Design the iron core that carries the three-phase winding of a servo motor.

- Rotor inside: 108.6 mm across and 160 mm long, eight poles, about 0.95 T in the gap over the middle of each pole and 0.75 T on average. It needs 0.5 to 1 mm of running gap a side.
- The magnets lie in four rows, each turned 1.25° from the last, to cancel a cogging period of 5°.
- Housing outside: aluminium, bore 174 JS7. It is fitted hot at 180 °C and outgrows the core by 0.14 mm in service; the core must still hold 140 Nm.
- Winding: 1,920 mm² of copper in all, in 0.9 mm wires, filling less than half of the slots.
- Field at 133 Hz; up to 155 °C.
- 3,000 a year.

A 5° cogging period with eight poles means 72 steps a turn, which 36 slots give. So would 72 slots, but their teeth would be half as wide.

The field alternates at 133 Hz, so the core is a stack of 0.5 mm M400-50A sheets, stamped and interlocked, then ground. The bore is 110 mm, for a 0.7 mm gap.

Teeth are 5 mm wide behind their tips. Each gathers the flux of 9.6 mm of bore, which puts them at about 1.8 T. The ring behind the slots is 10 mm and carries half the flux of a pole, 0.75 T over 21.6 mm of bore, which puts it at about 1.6 T. Each slot has about 135 mm² for 53 mm² of copper, a fill of 0.4. Its 2.5 mm mouth lets the wires in.

The outside is 174.3 mm. After the housing's growth, 0.16 mm of grip remains at the middle of the bore's tolerance. At 180 °C the bore opens by about 0.6 mm, so the parts go together freely.

CAD program (CadQuery, mm):

```python
"""Stator core."""

from math import cos, radians, tan
import cadquery as cq

CORE_L = 160
STATOR_D = 174
STATOR_BORE = 110
SHRINK = 0.3
SLOTS, TOOTH_W, SLOT_MOUTH, SLOT_FILLET = 36, 5, 2.5, 1.5
LIP_R, SHOULDER_R, SLOT_R = 56, 56.8, 77


def mirrored(points):
    """An outline that is symmetric about X, from its upper half."""
    return [(x, -y) for x, y in points] + points[::-1]


def flank(r):
    """A point on the side of a slot, between teeth of even width."""
    half = radians(180 / SLOTS)
    return r, r * tan(half) - TOOTH_W / 2 / cos(half)


slot = (
    cq.Workplane("XY")
    .polyline(mirrored([(STATOR_BORE / 2 - 1, SLOT_MOUTH / 2), (LIP_R, SLOT_MOUTH / 2), flank(SHOULDER_R), flank(SLOT_R)]))
    .close()
    .extrude(CORE_L)
    .edges("|Z")
    .edges(">X")
    .fillet(SLOT_FILLET)
)
slots = (
    cq.Workplane("XY")
    .polarArray(0, 0, 360, SLOTS)
    .eachpoint(lambda loc: slot.val().moved(loc))
)
core = (
    cq.Workplane("XY")
    .circle((STATOR_D + SHRINK) / 2)
    .circle(STATOR_BORE / 2)
    .extrude(CORE_L)
    .cut(slots)
)

result = core
```
